- Side rail of a towed survey platform's welded frame; 10 a year. Salt water.
- Datum: axis of the foremost cross bar; distances run aft.
- 25.4 mm round bars cross the rail level at 0, 1,630 and 2,220 mm; a stub bar starts from it at 590.
- Inner face: 31.75 mm square beams butt at 1,085, 1,580 and 1,840; lifting plates lap it at 930 and 1,300, hanger plates at 250 and 840.
- Underside: 25.4 mm skid tube ends at 760 and 1,510.
- Outer face: a cage post at 1,580. Top: a stay at 1,990.
- A tow clamp slides and grips between 16 and 222, pulling 750 N.
- In a 2 g lift, each end beyond the lifting plates carries 360 N, evenly spread.
- Length up to 2.4 m.

Almost everything here welds onto a side, so the rail wants four flat faces. I use 31.75 mm square 316 tube with a 1.6 mm wall, sawn to 2,290 mm. The beams then meet it flush, and the tow clamp has parallel faces to grip.

The lift decides the strength. With 360 N spread over a 965 mm overhang, the moment at the lifting plate is 174 N m. On about 1,750 mm³ that is 100 MPa, half the yield of 316.

The bars pass through 25.8 mm holes in both side walls, which gives 0.4 mm of play for the welding jig. Such holes look large in a 31.75 mm tube, but they lie at mid-height, where bending stress is least, and take only about a sixth of the stiffness. The top and bottom walls stay whole.

The tube runs 35 mm past the end bars, which leaves 22 mm beyond each hole for an end plug.

The part in build123d (millimetres):

```python
"""Rail. Z runs aft from its fore end, 35 mm ahead of the foremost bar's axis; the sizes named _Y count aft from its middle."""

from build123d import *

SQ = 31.75
SQ_R = 3
TUBE_WALL = 1.6
RAIL_Y = (-1145, 1145)
BAR_HOLE = 25.8
FENDER_EYES = 590
BOW_BAR_Y = -1110
STERN_BAR_Y = 520
UP = (Align.CENTER, Align.CENTER, Align.MIN)
X = Vector(1, 0, 0)
Z = Vector(0, 0, 1)


def hole(at, along, d, depth, point=False):
    """A hole from a point inward; a blind drilled one ends in the drill's point."""
    with Locations(Plane(at, z_dir=along)):
        Cylinder(d / 2, depth, align=UP, mode=Mode.SUBTRACT)
        if point:
            with Locations((0, 0, depth)):
                Cone(d / 2, 0, 0.3 * d, align=UP, mode=Mode.SUBTRACT)


def cross_holes(heights, along, d, across=80):
    for z in heights:
        hole(Z * z - along * across / 2, along, d, across)


def square_section(inset=0):
    with BuildSketch() as section:
        RectangleRounded(SQ - 2 * inset, SQ - 2 * inset, SQ_R - inset)
    return section.sketch


def square_tube(length):
    extrude(square_section() - square_section(TUBE_WALL), amount=length)


THROUGH_BAR_Y = (BOW_BAR_Y, STERN_BAR_Y, STERN_BAR_Y + FENDER_EYES)
RAIL_L = RAIL_Y[1] - RAIL_Y[0]
RAIL_HOLES = [y - RAIL_Y[0] for y in (*THROUGH_BAR_Y, BOW_BAR_Y + FENDER_EYES)]

with BuildPart() as rail:
    square_tube(RAIL_L)
    cross_holes(RAIL_HOLES, X, BAR_HOLE)

result = rail.part
```
